- Holds a rubber-like stop buffer and a harness clamp beside a robot's shoulder frame.
- Datum: the buffer's axis, on the frame's seat. Positions are across/outward, in mm.
- The seat is 60 wide, narrowing to 55 outward, and supports the part from the frame out to 24 beyond the datum.
- Two M6 threads in the frame, at −14/−54 and 16/−40.
- Buffer: 40 across, 20 high, M8 stud 10 long. Its top must stand 36 above the seat.
- Harness clamp on the underside at 0/76, with two M6 screws at 0/56 and 0/96.
- The swinging arm can press the buffer down with 16 kN. The harness pulls with up to about 100 N.
- Often wet; out of sight.
- 400 a year.

The blow of 16 kN goes straight down through the buffer into the frame's seat. The part is only squeezed there, so two M6 screws are enough to hold it.

The buffer's top has to be 36 mm up and the buffer is 20 mm high, which fixes a plate of 16 mm. That thickness also takes the 10 mm stud in its own thread. A nut has no place there, because the seat lies underneath.

Past the seat the plate reaches out to the clamp. A pull of 100 N at 52 mm bends its 56 × 16 mm section by about 2 MPa.

So it is a flat plate, 56 × 174 mm, with 8 mm corners. Mild steel S235 is laser-cut, drilled and tapped, and zinc-plated, which suits a wet place that nobody sees.

The model, in build123d:

```python
"""Side bracket. z = 0 is the frame's seat; the buffer's axis stands at x = -72, y = -170; across is +x and outward is -y."""

import math
from collections import namedtuple
from functools import cache
from build123d import *

Cut = namedtuple("Cut", "kind size top bottom at raw lead", defaults=([(0, 0)], 0, 0))


def rectangle(x0, x1, y0, y1, radius=0):
    return [(x0, y0, radius), (x1, y0, radius), (x1, y1, radius), (x0, y1, radius)]


PITCH = {3: 0.5, 4: 0.7, 5: 0.8, 6: 1, 8: 1.25, 10: 1.5, 12: 1.75, 16: 2}
CLEAR = {3: 3.4, 4: 4.5, 5: 5.5, 6: 6.6, 8: 9, 10: 11, 12: 13.5, 16: 17.5}
PLUG_PITCH = 1
DRILL_POINT, JIG_POINT = 140, 118
CLAMP_SPAN = 40
SIDE_PLATE = 16
SIDE_BRACKET = rectangle(-100, -44, -278, -104, 8)
SIDE_SCREWS = [(-86, -116), (-56, -130)]
SIDE_CLAMP, SIDE_DAMPER = (-72, -246), (-72, -170)
AXES = {"X": Vector(1, 0, 0), "Y": Vector(0, 1, 0), "Z": Vector(0, 0, 1)}


def facing(side):
    return AXES[side[1]] * (1 if side[0] == "+" else -1)


def point_on(side, level, at):
    """The point at that level along the side's axis; "at" gives the other two coordinates."""
    point = list(at[:2])
    point.insert("XYZ".index(side[1]), level)
    return Vector(*point)


def seat_plane(side, level, at=(0, 0)):
    return Plane(origin=point_on(side, level, at), x_dir=AXES["Y" if side[1] == "X" else "X"], z_dir=facing(side))


def outline(corners, side="+Z", level=0):
    """A face through corners (u, v) or (u, v, radius), square to the side's axis."""
    face = Face(Wire.make_polygon([point_on(side, level, c) for c in corners]))
    for c in corners:
        if len(c) > 2 and c[2]:
            face = face.fillet_2d(c[2], [face.vertices().sort_by_distance(point_on(side, level, c))[0]])
    return face if face.normal_at().dot(facing(side)) > 0 else -face


def revolved(corners, axis="Z", at=(0, 0)):
    """A body of revolution from corners (radius, level) or (radius, level, fillet)."""
    with BuildPart() as part:
        revolve(outline(corners, "-Y"), Axis.Z)
    return part.part.solid().transform_shape(seat_plane("+" + axis, 0, at).reverse_transform)


def prism(corners, side, start, end, draft=0, edge=0):
    """An outline extruded toward the side, with draft and a rounded far edge."""
    with BuildPart() as part:
        extrude(outline(corners, side, start), abs(end - start), taper=draft)
        if edge:
            fillet(part.faces().sort_by(Axis((0, 0, 0), facing(side)))[-1].edges(), edge)
    return part.part.solid()


def thread_pitch(cut):
    return PLUG_PITCH if cut.kind == "port" else PITCH[cut.size]


def pilot_hole(cut):
    """Diameter and depth of the drill for a drilled, tapped or reamed hole."""
    depth = abs(cut.bottom - cut.top)
    if cut.kind in ("tap", "port"):
        return round(cut.size - thread_pitch(cut) + 0.01, 1), depth + 2.5 * thread_pitch(cut)
    return (cut.size - 0.2, depth + 1) if cut.kind == "ream" else (cut.size, depth)


def pad_radius(size):
    return 11 if min(size) > 34 else 5.5


@cache
def cutter(kind, size, depth, raw, lead):
    """What a feature takes away, from z = 0 downward."""
    if kind == "face":
        return Solid.make_box(3000, 3000, 60, Plane((-1500, -1500, -depth)))
    if kind == "pad":
        return prism(rectangle(-size[0] / 2, size[0] / 2, -size[1] / 2, size[1] / 2, pad_radius(size)), "-Z", 0, -depth)
    if kind == "slot":
        width, length, angle = size
        with BuildSketch() as slot:
            SlotOverall(length, width, rotation=angle)
        return Solid.extrude(slot.sketch.face(), (0, 0, -depth))
    r = size / 2
    if kind == "spigot":
        return revolved([(r - lead, 0), (r, -lead), (r, -depth), (raw / 2, -depth), (raw / 2, 0)])
    if kind in ("bore", "sink"):
        return revolved([(0, 0), *([(r + lead, 0), (r, -lead)] if lead else [(r, 0)]), (r, -depth), (0, -depth)])
    drill, deep = pilot_hole(Cut(kind, size, 0, depth))
    point = drill / 2 / math.tan(math.radians((JIG_POINT if kind == "blind" else DRILL_POINT) / 2))
    return revolved([(0, 0), (r, 0), (r, -depth), *([(drill / 2, -depth), (drill / 2, -deep)] if deep > depth else []), (0, -deep - point)])


def machining(sides, turn=(0, 0, 0)):
    """All that the machined features of a piece take away; those that are cut on the angle plate are turned."""
    return [Rot(*turn) * seat_plane(side, cut.top, at).location * cutter(cut.kind, cut.size, abs(cut.bottom - cut.top), cut.raw, cut.lead) for side, cuts in sides.items() for cut in cuts for at in cut.at]


def clamp_screws(at, across):
    """The two screws of a conduit clamp, side by side along the first (0) or the second (1) coordinate."""
    return [(at[0] + s * (not across), at[1] + s * across) for s in (-CLAMP_SPAN / 2, CLAMP_SPAN / 2)]


SIDE_BRACKET_CUTS = {"+Z": [Cut("drill", CLEAR[6], SIDE_PLATE, -1, SIDE_SCREWS), Cut("tap", 6, SIDE_PLATE, -2, clamp_screws(SIDE_CLAMP, 1)), Cut("tap", 8, SIDE_PLATE, -3, [SIDE_DAMPER])]}
corners = SIDE_BRACKET
thick = SIDE_PLATE
holes = ()
windows = ()
cuts = SIDE_BRACKET_CUTS

with BuildPart() as part:
    with BuildSketch():
        if isinstance(corners, list):
            add(outline(corners))
        else:
            Circle(corners / 2)
        for window in windows:
            add(outline(window), mode=Mode.SUBTRACT)
        for diameter, places in holes:
            with Locations(*places):
                Circle(diameter / 2, mode=Mode.SUBTRACT)
    extrude(amount=thick)
    if cuts:
        add(machining(cuts), mode=Mode.SUBTRACT)

result = part.part
```
